- Front half of a robot's torso cover. Datum: the deck's top, on the torso's axis; angles from the front.
- Below: a base cover of 244 mm radius at the deck. Behind: a matching rear half at 90 degrees.
- Inside: two round frame plates of 196.9 mm radius, at 107 to 113 and 717 to 723 mm, with a post between them behind each seam. Four lugs bonded into the cover are screwed to the plates, at ±9 degrees on the lower and ±42 degrees on the upper one. The cover ends at 792 mm.
- Two lamp cassettes at ±60 degrees turn about axes at 165 mm radius, with a swing of 72 mm. Their covers, 136 x 586 mm, are centred 415 mm up and must lie flush at 200 mm radius.
- Front panel: 216 mm wide, its round lower end centred 330 mm up, open to the top.
- Lidar: 46 mm across, centred 200 mm forward, 28 mm high, its top edge rounded by 3 mm. It looks out below 23 mm, through the front 160 degrees of the cover.
- Radar must see through the rear half, and both halves should match. Disinfectant, UV-C light from the lamps, knocks.
- 200 a year.

Radar rules out metal, and at 200 a year a part 792 mm high rules out an injection tool. I form it from ABS sheet to a 3 mm wall, rout the openings and paint it, the routed edges too, for UV-C makes bare ABS brittle.

The upper body has a radius of 200 mm, so its inside rests against the frame plates. Toward the deck it flares to 244 mm and meets the base cover. That flare alone would pass the lidar's top edge with only 1.5 mm. A round eyebrow of 115 mm radius bulges out over it and leaves about 10 mm.

The lamp openings are 141 x 590 mm, 2 to 3 mm clear of the cassettes' covers all round. The panel's opening is 217 mm wide, half a millimetre clear on each side. The lidar slot is 23 mm high.

Between panel and lamp openings only 23 mm of wall remains on each side. That is the weak place: these strips rely on the frame plates behind their ends, and the bridge below the panel, nearly 200 mm high, ties both sides together. Alone they are too weak for knocks: even clamped over the 380 mm beside the panel, 23 x 3 mm of ABS bends about 2 mm under 1 N, and a turning cassette passes little more than 1 mm from the edge. So I bond a stainless steel bar on edge behind each strip, 6 mm wide, 12 mm deep and 590 mm long, centred at 35.5 degrees and ending between the frame plates. Metal may stand here, for the radar looks out through the rear half. It bends about 1.4 mm under 50 N, slantwise to the cassette, which brings the strip's edge 0.9 mm nearer to it, just short of touching. The bar itself stays about 2 mm clear of cassette and panel. The model shows the cover and both bars as one solid.

The model, in FreeCAD:

```python
"""Front shell. Heights count from the floor: the deck's top, the brief's datum, is at z = 240.
The front is -y, and angles run from it toward +x."""

import math
import FreeCAD as App
import Part
from FreeCAD import Vector

WALL = 3  # of the formed sheet
GAP = 0.5
SEAM = 0.4
DECK_Z = 240
TORSO_R, TORSO_Z1 = 200, 1032
SLOT_Z1, SLOT_END = 263, 80  # the lidar slot ends this far behind the middle of each front bay
EYEBROW_AT, EYEBROW_R = (0, -130, 225), 115
BAYS = (60, 180, 300)
BAY_W, BAY_H, BAY_Z, WINDOW_R = 141, 590, 655, 3.5
PANEL_W = 216
PANEL_END_Z = 570
BAR_A, BAR = 35.5, (6, 12, 590)  # steel bars, bonded behind the strips beside the panel: wide, deep, long
TORSO_LINE = [(254, 224), (TORSO_R, 312, 120), (TORSO_R, 1024, 14), (178, 1046)]


def radial(a, r, face, depth):
    """An upright face, set at radius r, extruded outward and carried a degrees round the body."""
    solid = face.translated(Vector(0, -r, 0)).extrude(Vector(0, -depth, 0))
    return solid.rotated(Vector(0, 0, 0), Vector(0, 0, 1), a)


def shifted(line, by):
    """The line of (x, y, corner radius) points, moved to its left."""
    p = [Vector(q[0], q[1], 0) for q in line]
    ways = [(b - a).normalize() for a, b in zip(p, p[1:])]
    out = []
    for q, at, u, v in zip(line, p, ways[:1] + ways, ways + ways[-1:]):
        moved = at + Vector(-u.y - v.y, u.x + v.x, 0) * (by / (1 + u.dot(v)))
        if len(q) > 2:
            out.append((moved.x, moved.y, q[2] - math.copysign(1, u.cross(v).z) * by))
        else:
            out.append((moved.x, moved.y))
    return out


def outline(line):
    """The upright face inside a closed line of (x, z) or (x, z, corner radius) points."""
    p = [Vector(q[0], 0, q[1]) for q in line]
    corners = []
    for q, before, at, after in zip(line, p[-1:] + p, p, p[1:] + p[:1]):
        r = q[2] if len(q) > 2 else 0
        if not r:
            corners.append((at,))
            continue
        u, v = (before - at).normalize(), (after - at).normalize()
        half = math.acos(max(-1, min(1, u.dot(v)))) / 2
        middle = (u + v).normalize()
        corners.append((at + u * (r / math.tan(half)), at + middle * (r / math.sin(half) - r), at + v * (r / math.tan(half))))
    edges = []
    for this, following in zip(corners, corners[1:] + corners[:1]):
        if len(this) == 3:
            edges.append(Part.Arc(*this).toShape())
        if (following[0] - this[-1]).Length > 1e-6:
            edges.append(Part.LineSegment(this[-1], following[0]).toShape())
    return Part.Face(Part.Wire(edges))


def core(line):
    """The section between the axis and a line that rises."""
    return outline([(0, line[0][1])] + line + [(0, line[-1][1])])


def spun(section):
    """A section of (radius, height), revolved about z."""
    return section.revolve(Vector(0, 0, 0), Vector(0, 0, 1), 360)


def oblong(x0, z0, x1, z1, r=0):
    return outline([(x0, z0, r), (x1, z0, r), (x1, z1, r), (x0, z1, r)])


def torso_body(inset=0):
    """The torso with the eyebrow over the lidar, inset from its outer face."""
    body = spun(core(shifted(TORSO_LINE, inset)))
    at = Vector(*EYEBROW_AT)
    eyebrow = Part.makeSphere(EYEBROW_R - inset, at).rotated(at, Vector(0, 0, 1), 90)
    eyebrow = eyebrow.common(Part.makeBox(600, 600, 300, Vector(-300, -430, DECK_Z - 3)))
    return body.fuse(eyebrow).removeSplitter()


def torso_half():
    """The front half of the torso's wall, from the deck to the top."""
    room = Part.makeBox(600, 600, TORSO_Z1 - DECK_Z, Vector(-300, -600 - SEAM / 2, DECK_Z))
    return torso_body().common(room).cut(torso_body(WALL))


def panel_opening():
    """Outline of the opening for the front panel, in x and z. It runs out over the top."""
    r = PANEL_W / 2 + GAP
    left, right = Vector(-r, 0, PANEL_END_Z), Vector(r, 0, PANEL_END_Z)
    end = Part.Arc(left, Vector(0, 0, PANEL_END_Z - r), right).toShape()
    up = Vector(0, 0, 600)
    sides = Part.makePolygon([right, right + up, left + up, left])
    return Part.Face(Part.Wire([end] + sides.Edges))


shell = torso_half()
for a, side in (BAYS[0], 1), (BAYS[2], -1):
    window = oblong(-BAY_W / 2, BAY_Z - BAY_H / 2, BAY_W / 2, BAY_Z + BAY_H / 2, WINDOW_R)
    shell = shell.cut(radial(a, 170, window, 40))
    slot = oblong(side * SLOT_END, DECK_Z - 10, -side * 225, SLOT_Z1, WINDOW_R)  # the lidar slot, from each end to past the middle
    shell = shell.cut(radial(a, 90, slot, 170))
shell = shell.cut(panel_opening().extrude(Vector(0, -300, 0)))
for a in (-BAR_A, BAR_A):  # after the openings, which would cut the bars; drawn half into the wall, to be one solid with it
    bar = oblong(-BAR[0] / 2, BAY_Z - BAR[2] / 2, BAR[0] / 2, BAY_Z + BAR[2] / 2)
    shell = shell.fuse(radial(a, TORSO_R - WALL - BAR[1], bar, BAR[1] + WALL / 2))

result = shell.removeSplitter()
Part.show(result)
```
